- Part: the rim of a horizontal steam chamber, against which the door seals. One per autoclave, 600 a year.
- Datum: the chamber's axis and the front face of the front plate.
- Shell: 380 mm bore, 3 mm wall, starting 32 mm behind the datum.
- Front plate: 15 mm thick, with an opening of 400.6 mm. It must take the chamber's thrust on its front face.
- Door seal: a silicone lip that first touches at a radius of 192 to 193 mm, in a plane 20 mm in front of the datum. The door's disc is 430 mm across.
- Dam: a 3 mm sheet, 50 mm high, closes the bottom of the bore. Its front face is 19 mm in front of the datum.
- Load: 2.8 bar pushes the chamber back with 34 kN; the test is at 1.5 times that.
- Saturated steam up to 137 °C; wiped with detergent or ethanol.

Three things meet here: a flat sealing face, a seat in the front plate and a thin shell. I turn the ring from a rolled 316L ring, and cut the face and the seat in one holding so that they run square to each other.

- **Flange:** 430 mm across and 20 mm thick. Its shoulder lies on the plate's front, so steam presses the joint together and the weld there needn't carry the thrust. The pressure is 34,000 N / 19,200 mm² = 1.8 MPa.
- **Sealing face:** flat from a radius of 191 mm, so the lip lands on it. The 1 mm chamfer at the bore ends where the dam begins, which keeps the dam's weld off the face.
- **Seat:** 400 mm, 0.6 mm smaller than the opening.
- **Rear end:** behind the plate the wall tapers from 10 to 3 mm, so the butt weld joins equal walls. At test pressure that neck sees 51,000 N / 3,610 mm² = 14 MPa along the axis, and 0.42 MPa × 190 mm / 3 mm = 27 MPa round the bore.

CAD program (CadQuery, mm):

```python
"""Mouth ring. The chamber's axis is Z here: z = 0 is the front face of the front plate, and z grows toward the rear.
Names that end in _Y are places along this axis."""

import cadquery as cq

BORE = 190
SHELL_T = 3
SHELL_R = BORE + SHELL_T
RIM_Y, RING_R, RING_SEAT, SHELL_Y = -20, 215, 200, 32
PLATE_T = 15

RING_PROFILE = [(BORE + 1, RIM_Y), (RING_R - 1, RIM_Y), (RING_R, RIM_Y + 1), (RING_R, 0), (RING_SEAT, 0), (RING_SEAT, PLATE_T + 7),
                (SHELL_R, SHELL_Y - 3), (SHELL_R, SHELL_Y), (BORE, SHELL_Y), (BORE, RIM_Y + 1)]

result = cq.Workplane("XZ").polyline(RING_PROFILE).close().revolve(360, (0, 0, 0), (0, 1, 0))
```
